Motor leads run down a robot's arm in a braided sleeve, and this part holds the sleeve to the upper arm so that elbow movement doesn't tug the leads higher up. Datum: the flat rear face of the arm, midway between two M2 pilot holes.

- The pilots are 11 mm apart, 6 mm deep, one on each side of the sleeve.
- The sleeve is 5.4 mm in diameter, soft, holds six 1.2 mm cores and runs straight between the screws.
- It must be gripped firmly without being cut.
- The leads end in plugs 7.6 × 2.5 mm, already fitted, and may need replacing later.
- Available screws: M2×10.
- Two per robot, 100 a year; indoor use.

The plugs are 7.6 mm wide and won't pass an opening that grips a 5.4 mm sleeve. So the strap goes on over the sleeve afterwards and comes off with two screws.

It is a solid bridge, 15.6 mm long, 6.5 mm wide and 6 mm high. The arch is as wide as the sleeve, 5.4 mm, but only 4.5 mm high, so tightening the strap squeezes the sleeve by 0.9 mm. The arch's edges are chamfered where the sleeve enters and leaves, so they don't cut the braid.

The height of 6 mm leaves 4 mm of an M2×10 screw in the arm, two diameters, and 1.5 mm of material over the arch.

It is printed in PETG on its side. The layers then follow the arch, and the pull of the screws doesn't part them.

The model, in CadQuery:

```python
"""Loom strap."""

import cadquery as cq

FIT = 0.2
LEAD_IN = 0.3
CLEAR = 2.3
STRAP_PITCH = 11
STRAP_W = 6.5
STRAP_H = 6
CLIP_WAY = (5.4, 4.5)
UP = (True, True, False)


def make_loom_strap():
    half, arch, crown = STRAP_PITCH / 2 + 2.3, CLIP_WAY[0] / 2, CLIP_WAY[1]
    way = (
        cq.Workplane("XY")
        .box(2 * arch, STRAP_W, crown, centered=UP)
        .edges("|Y and >Z")
        .fillet(2)
    )
    strap = (
        cq.Workplane("XY")
        .box(2 * half, STRAP_W, STRAP_H, centered=UP)
        .edges("|Y and >Z")
        .fillet(0.4)
        .cut(way)
    )
    mouths = cq.selectors.BoxSelector(
        (-arch - FIT, -STRAP_W, 0), (arch + FIT, STRAP_W, crown + FIT)
    )
    strap = strap.faces("|Y").edges(mouths).chamfer(LEAD_IN)
    return (
        strap.faces(">Z")
        .workplane(origin=(0, 0, STRAP_H))
        .rarray(STRAP_PITCH, 1, 2, 1)
        .hole(CLEAR)
    )


result = make_loom_strap()
```
